Each side brush of a robot vacuum cleaner turns on an upright steel shaft, inside a hollow ABS tower. A bearing is needed at both ends of the tower, the same piece for top and bottom.

- Shaft: 4 mm, 150 rpm, for 90 minutes at a time.
- Tower: bore 6.12 mm, true for 5 mm from each end; end face 9.8 mm across at the top.
- A pulley at the top and a retaining clip at the bottom turn with the shaft. Each stands 1.2 mm off the tower's end, and must not rub on the ABS.
- Radial load about 4 N, from the belt. Pushing a brush on from below adds some 15 N endways, which the clip passes to the lower bearing.
- No service, and fine dust around.
- Yearly need: 120,000.

ABS would wear under a turning steel shaft, so the bearing should be a separate piece in a better material. Acetal runs on steel with little friction, and the pressure is small: 4 N over 4 x 6 mm is under 0.2 MPa. A sintered bush would also work, but nothing here needs it.

The shank is 6.2 mm across and 5 mm long, the full true depth of the tower's bore. Its 0.08 mm of interference holds it without glue, and a taper at the end leads it in.

A flange, 8.5 mm across and 1 mm thick, stops the bush on the tower's face. It doubles as the thrust face for pulley or clip and leaves them 0.2 mm of float. When a brush is pushed on, the flange spreads the force over the tower's end.

The bore is 4.2 mm, a free running fit even after the press has squeezed the shank.

The part in CadQuery (millimetres):

```python
"""Bush. It is pressed into its tower up to its flange. Its origin is under the flange; the shank points down."""

import cadquery as cq

LEAD = 0.3
PLAY = 0.2
BRUSH_SHAFT_D = 4
BUSH_D, BUSH_L, BUSH_FLANGE_D, BUSH_FLANGE = 6.2, 6, 8.5, 1

r, end = BUSH_D / 2, BUSH_FLANGE - BUSH_L
bore_r = (BRUSH_SHAFT_D + PLAY) / 2

bush = (
    cq.Workplane("XZ")
    .polyline([
        (bore_r, end),
        (r - 0.2, end),
        (r, end + 2 * LEAD),
        (r, 0),
        (BUSH_FLANGE_D / 2, 0),
        (BUSH_FLANGE_D / 2, BUSH_FLANGE),
        (bore_r + LEAD, BUSH_FLANGE),
        (bore_r, BUSH_FLANGE - LEAD),
    ])
    .close()
    .revolve(360, (0, 0), (0, 1))
)

result = bush
```
